Under a quadcopter's frame hangs a cage with a computer and a camera. You design its upper deck. Origin: craft centre, x to the side, y aft.

It hangs on four M3 standoffs at (±26.9, ±26.9). From it hang:
- a stack of two boards on M2.5 posts at (±24.5, -16.5) and (±24.5, 41.5), with screws from above;
- a camera deck on M3 posts at (±32.5, -32.5) and (±16, -54).

The upper board lies 6 mm below and reaches x = ±28. Plugs go into its +x edge between y = -10 and 38, and fingers need room there. Both boards give off heat. Leads pass down near the front.

A hard landing pulls down with 200 N, shared by the four board posts. Mass matters more than stiffness. One per craft, 300 a year, no tooling.

Little mass and no tooling point to thin sheet, drilled and routed. I use 1.6 mm glass-epoxy (FR4), with the warp fore and aft, the way the load bends it.

The deck is a frame round two openings. One, 33 x 41 mm, lies over the boards and lets their heat rise. The other, 38 x 27 mm, is the way for leads at the front.

Between y = -7 and 15 the sides draw in to x = ±22.5, which frees the front plugs from above; those further aft are reached from the side. The rear ends in two prongs that carry the last pair of board posts.

The drawn-in sides are the weakest place: strips 6 mm wide, with a section modulus of 2.56 mm³. With 50 N on each board post the moment near their rear end, at y = 14, is about 430 N mm, which gives about 170 MPa. The sheet bears 415.

The part in CadQuery (millimetres):

```python
"""Computer deck."""

import math
import cadquery as cq

LIGHT_SHEET = 1.6
HOLE_M25 = 2.7
HOLE_M3 = 3.2
ROTORS = [(225, 1, 60), (135, -1, 38), (45, 1, 8), (315, -1, 16)]
HANGER_R = 38
CAGE_SIDE, CAGE_NOSE = (32.5, -32.5), (16, -54)
CAGE_POSTS = [(s * x, y) for x, y in (CAGE_SIDE, CAGE_NOSE) for s in (-1, 1)]
SBC_W = 56
SBC_FRONT = -20
SBC_PITCH = (49, 58)
POWER_SIZE = (SBC_W, 65)
POWER_Y = SBC_FRONT + POWER_SIZE[1] / 2
DIAGONALS = [rotor[0] for rotor in ROTORS]


def polar(r, angle, across=0):
    """The point r along the ray at that angle, and across to its left."""
    c, s = math.cos(math.radians(angle)), math.sin(math.radians(angle))
    return (r * c - across * s, r * s + across * c)


def four(x, y, centre_y=0):
    return [(i * x, centre_y + j * y) for j in (-1, 1) for i in (-1, 1)]


def rounded(corners):
    """An outline through corners (x, y, radius)."""
    points = [corner[:2] for corner in corners]
    outline = cq.Sketch().polygon(points + points[:1])
    for x, y, radius in corners:
        if radius:
            corner = cq.selectors.NearestToPointSelector((x, y, 0))
            outline = outline.reset().vertices(corner).fillet(radius)
    return outline.reset()


def about_y(half):
    return half + [(-x, y, r) for x, y, r in reversed(half) if x]


def on_diagonals(r):
    return [polar(r, angle) for angle in DIAGONALS]


def window(width, length, radius, y):
    return (
        cq.Workplane("XY")
        .center(0, y)
        .rect(width, length)
        .extrude(LIGHT_SHEET)
        .edges("|Z")
        .fillet(radius)
    )


SBC_HOLES = four(SBC_PITCH[0] / 2, SBC_PITCH[1] / 2, POWER_Y)

nose = [(CAGE_NOSE[0] + 3, CAGE_NOSE[1] - 4.5, 4), (29, -43, 8), (CAGE_SIDE[0] + 7, CAGE_SIDE[1], 4.5)]
front, rear = (POWER_Y + s * SBC_PITCH[1] / 2 + 4 for s in (-1, 1))  # just aft of the posts' holes
side = [(30, -22, 6), (28.5, front, 4), (22.5, front + 5, 6), (22.5, 15, 6), (32, 23, 5), (28.5, rear, 4), (20, rear, 3.5), (17, 30, 6)]  # leaves the plugs below it free
deck = (
    cq.Workplane("XY")
    .placeSketch(rounded(about_y(nose + side)))
    .extrude(LIGHT_SHEET)
    .cut(window(33, 41, 7, 3.5))  # lets the heat of the boards out
    .cut(window(38, 27, 7, -36))  # cable way
    .faces(">Z")
    .workplane(origin=(0, 0, 0))
    .pushPoints(on_diagonals(HANGER_R) + CAGE_POSTS)
    .hole(HOLE_M3)
    .faces(">Z")
    .workplane(origin=(0, 0, 0))
    .pushPoints(SBC_HOLES)
    .hole(HOLE_M25)
)

result = deck
```
